A 24 g lithium pouch cell has to stay fixed to the flat plastic ceiling of its housing in any attitude, which means carrying its weight of 0.24 N in pull or shear. The cell's flat body is 58 x 40 mm and 4.2 mm thick, with edges rounded to 0.8 mm. The room is 4.6 mm deep, and at least 0.3 mm of it must stay free for the cell to swell. The cell is laid in by hand and never taken out again. Air reaches 45 °C. One is needed per battery, 50,000 a year.

Depth settles this part: 4.6 less 4.2 and 0.3 leaves 0.1 mm for whatever holds the cell. Foam tape is too thick. Double-sided PET film of 0.05 mm fits and leaves 0.35 mm for swelling.

I make it 52 x 36 mm, which keeps it 3 mm inside the cell's ends and 2 mm inside its sides. The adhesive then stays on the flat and off the rounded edges. The area is about 1,870 mm², so the cell's weight puts only 0.13 kPa on it.

It is cut on a steel-rule die, with 2 mm corners that suit a bent rule and do not lift as easily as sharp ones.

The model, in FreeCAD:

```python
"""Cell tape."""

import FreeCAD as App
import Part
from FreeCAD import Vector

FILM_L, FILM_W, FILM_T = 52, 36, 0.05
length = FILM_L
width = FILM_W
thickness = FILM_T
radius = 2

box = Part.makeBox(length, width, thickness, Vector(-length / 2, -width / 2, 0))
corners = [
    e
    for e in box.Edges
    if abs(e.Vertexes[0].X - e.Vertexes[1].X) < 1e-6
    and abs(e.Vertexes[0].Y - e.Vertexes[1].Y) < 1e-6
]
result = box.makeFillet(radius, corners)

Part.show(result)
```
